We need a carrier for one air-cooled fuel cell module, 3.15 kg, in the nose or tail of a drone. The origin is the middle of the carrier, with z = 0 at its underside.

At y = -103.5 it meets two hangers with M3 threads at x = ±75, z = 15.6 and 65.6. At y = +103.5 it meets the main floor's side wall, with M4 threads at x = 0 and ±95, z = 46.6. The module stands on four rubber mounts with M4 threads, at x = ±100, y = -73.5 and 54.5. Its fan, 116 mm in bore, blows straight down at (0, -9.5). A 6 mm purge hose drops at (-98, 78.5). The cover below needs two M3 fixing points at (±45, -85.5).

A 3 g landing loads it with 93 N. It sees damp exhaust air. Yearly need: 40.

The module hangs between two upright faces 207 mm apart, so the carrier is a folded pan whose end walls bolt to them. I use 1.5 mm 5052 sheet, laser cut and bent, which bears damp air without paint.

The front wall is 72.6 mm high, to reach the upper hanger screws, and the back wall 60.6 mm. The sides only stiffen the floor's free edges, so they stop at 28.6 mm. The pan is 236 mm wide, which leaves room for the rubber mounts inside.

A 118 mm hole under the fan is 2 mm larger than its bore, so that the sheet does not stand in the air stream. The hose passes a 10 mm hole.

M3 holes in the front wall are opened to 3.8 mm, since their height depends on the bend. Two holes of 4.2 mm take pressed standoffs for the cover. Large windows in floor and walls take out sheet that carries little.

The part in build123d (millimetres):

```python
"""Stack pan."""

from build123d import *

M4_CLEAR = 4.5
M3_PRESSED = 4.2
M3_LOOSE = 3.8
GRID = 335  # from the drone's middle to the axis of the tube that carries the hangers
HANGER_BACK = 13
HANGER_BOLT = 25
WALL = 1.6  # of the cover below, after forming
SHEET, BEND_R = 1.5, 1.5
TUB_Z = -22  # the cover's underside at the drone's sides; heights count from the axis of the hangers' tube
SHORT_POST = 8
RAIL_POST = 30
DECK_Z = TUB_Z + SHORT_POST - SHEET  # underside of the main floor; the short standoffs pass through the cover and end flush with it
TROUGH_Z = DECK_Z - RAIL_POST - WALL  # the cover's underside below this pan
PAN_Z = TROUGH_Z + SHORT_POST - SHEET
DECK_REACH = GRID - HANGER_BACK
DECK_HALF = 115
END_WALL = 32
PAN_HALF, PAN_SIDE, PAN_BACK = 118, -12, 20
HANGER_AT = 75
PAN_BOLTS, PAN_BOLT_Z = (-95, 0, 95), 6
PAN_POSTS = [(x, -304) for x in (-45, 45)]
HOSE_HOLE = 10
STACK_Y = 228
GAS_X = 98
GAS_Y = 88
FAN_BORE = 116
DUCT_LEGS = [(x, y) for x in (-100, 100) for y in (-64, 64)]
BOTH = (1, -1)
PURGE_AT = (-GAS_X, GAS_Y - STACK_Y)
BEND_OUT = BEND_R + SHEET
RELIEF = 2  # each wall stops this short of the bend beside it


def wall_face(length, height, holes=(), windows=()):
    """The flat part of a wall seen from inside: x along the bend, y up from the floor's underside."""
    with BuildSketch() as face:
        with Locations((0, (height + BEND_OUT) / 2)):
            Rectangle(length - 2 * (BEND_OUT + RELIEF), height - BEND_OUT)
        fillet(face.vertices().group_by(Axis.Y)[-1], 4)
        for x, y, d in holes:
            with Locations((x, y)):
                Circle(d / 2, mode=Mode.SUBTRACT)
        for x, y, long, high in windows:
            with Locations((x, y)):
                SlotOverall(long, high, mode=Mode.SUBTRACT)
    return face.sketch


def floor_face(length, width, holes, windows):
    """The flat part of a floor, with a round relief at each corner."""
    with BuildSketch() as face:
        Rectangle(length - 2 * BEND_OUT, width - 2 * BEND_OUT)
        with Locations(*face.vertices()):
            Circle(RELIEF, mode=Mode.SUBTRACT)
        for x, y, d in holes:
            with Locations((x, y)):
                Circle(d / 2, mode=Mode.SUBTRACT)
        for x, y, long, wide, r in windows:
            with Locations((x, y)):
                RectangleRounded(long, wide, r, mode=Mode.SUBTRACT)
    return face.sketch


def folded(floor, walls):
    """A pan on z = 0. Each wall: its turn about z from +y, the distance to its outer face, and its flat part."""
    with BuildPart() as pan:
        with BuildSketch():
            add(floor)
        extrude(amount=SHEET)
        for turn, reach, face in walls:
            outside = Rot(0, 0, turn) * Pos(0, reach)
            with BuildSketch(outside * Plane.XZ.location):
                add(face)
            extrude(amount=SHEET)
            with BuildSketch(outside * Plane.YZ.location):
                with Locations((-BEND_OUT, BEND_OUT)):
                    Circle(BEND_OUT)
                    Circle(BEND_R, mode=Mode.SUBTRACT)
                    Rectangle(BEND_OUT, BEND_OUT, align=(Align.MIN, Align.MAX), mode=Mode.INTERSECT)
            extrude(amount=face.bounding_box().max.X, both=True)
    return pan.part


def hanger_holes(z):
    return [(a * HANGER_AT, z + b * HANGER_BOLT, M3_LOOSE) for a in BOTH for b in BOTH]


PAN_L, PAN_Y = DECK_REACH - DECK_HALF, (DECK_REACH + DECK_HALF) / 2


def pan_faces():
    """The pan of the nose, about its own middle."""
    holes = [(x, y + PAN_Y - STACK_Y, M4_CLEAR) for x, y in DUCT_LEGS] + [(x, y + PAN_Y, M3_PRESSED) for x, y in PAN_POSTS]
    holes += [(0, PAN_Y - STACK_Y, FAN_BORE + 2), (PURGE_AT[0], PURGE_AT[1] + PAN_Y, HOSE_HOLE)]
    windows = [(s * 87, PAN_Y - STACK_Y, 34, 90, 12) for s in BOTH] + [(0, 74, 140, 28, 12)]
    front = wall_face(2 * PAN_HALF, END_WALL - PAN_Z, hanger_holes(-PAN_Z), [(0, 36, 110, 32)])
    back = wall_face(2 * PAN_HALF, PAN_BACK - PAN_Z, [(x, PAN_BOLT_Z - PAN_Z, M4_CLEAR) for x in PAN_BOLTS], [(s * 48, 30, 70, 30) for s in BOTH])
    side = wall_face(PAN_L, PAN_SIDE - PAN_Z)
    return floor_face(2 * PAN_HALF, PAN_L, holes, windows), [(90, PAN_HALF, side), (-90, PAN_HALF, side), (0, PAN_L / 2, back), (180, PAN_L / 2, front)]


result = folded(*pan_faces())
```
